At three joints of a camera pan-tilt head, a turning member faces a fixed block across a 1 mm gap. This part fills the gap, passes axial force and gives a seal something to run on. With three in each head, 1,200 are needed a year.

Measured from the block's face:
- The shaft is 6.34 mm in diameter.
- A ball bearing lies flush with the face. Its inner ring is 8.3 mm outside; its shield and outer ring must not be touched.
- An O-ring, 17 mm inside and 2 mm thick, lies in a groove 1.4 mm deep around the bearing. It wants about 15% squeeze.
- The turning member's face is at 1 mm. On one joint it has a slit 1 mm wide, running outward from the shaft, which the seal must not meet.
- Axial force: up to about 110 N.
- Use is dusty but dry.

Two jobs meet in 1 mm of height, so the part is a stepped disc. A hub 8.3 mm across matches the inner ring and stands the full 1 mm high; only the inner ring is pressed. From 0.3 mm upward a flange spreads to 22 mm and clears shield, outer ring and block.

That 0.3 mm also sets the seal. Groove and gap together are 1.7 mm deep, so the 2 mm cord is squeezed by 15%. The O-ring is 21 mm across outside, so it runs wholly on the 22 mm flange, which bridges the slit with an unbroken face.

I turn it from 303 stainless, which cuts freely and does not rust under the seal. Hub and seal face are turned in one holding, so they run true to each other. The parted face is then ground, because the thickness sets the running gap. The 6.37 mm bore slides on the shaft.

The model, in build123d:

```python
"""Bearing spacer. Its hub bears on the inner ring alone; its flange gives the O-ring an unbroken face and covers the slit that the turning member has on one joint."""

from build123d import *

GAP = 1  # between faces that turn on each other
INNER_RING_D = 8.3
SPACER_BORE = 6.37
SEAL_FACE_D, SEAL_GAP = 22, 0.3  # the spacer's flange, on which the O-ring runs


def profile(*points):
    """Half a section, as (radius, z), to revolve about z."""
    with BuildSketch(Plane.XZ) as half:
        with BuildLine():
            Polyline(*points, close=True)
        make_face()
    return half.sketch


def ring(bore, outside, start, end):
    return profile((bore / 2, start), (outside / 2, start), (outside / 2, end), (bore / 2, end))


with BuildPart() as spacer:
    revolve(ring(SPACER_BORE, INNER_RING_D, 0, GAP), Axis.Z)
    revolve(ring(SPACER_BORE, SEAL_FACE_D, SEAL_GAP, GAP), Axis.Z)

result = spacer.part
```
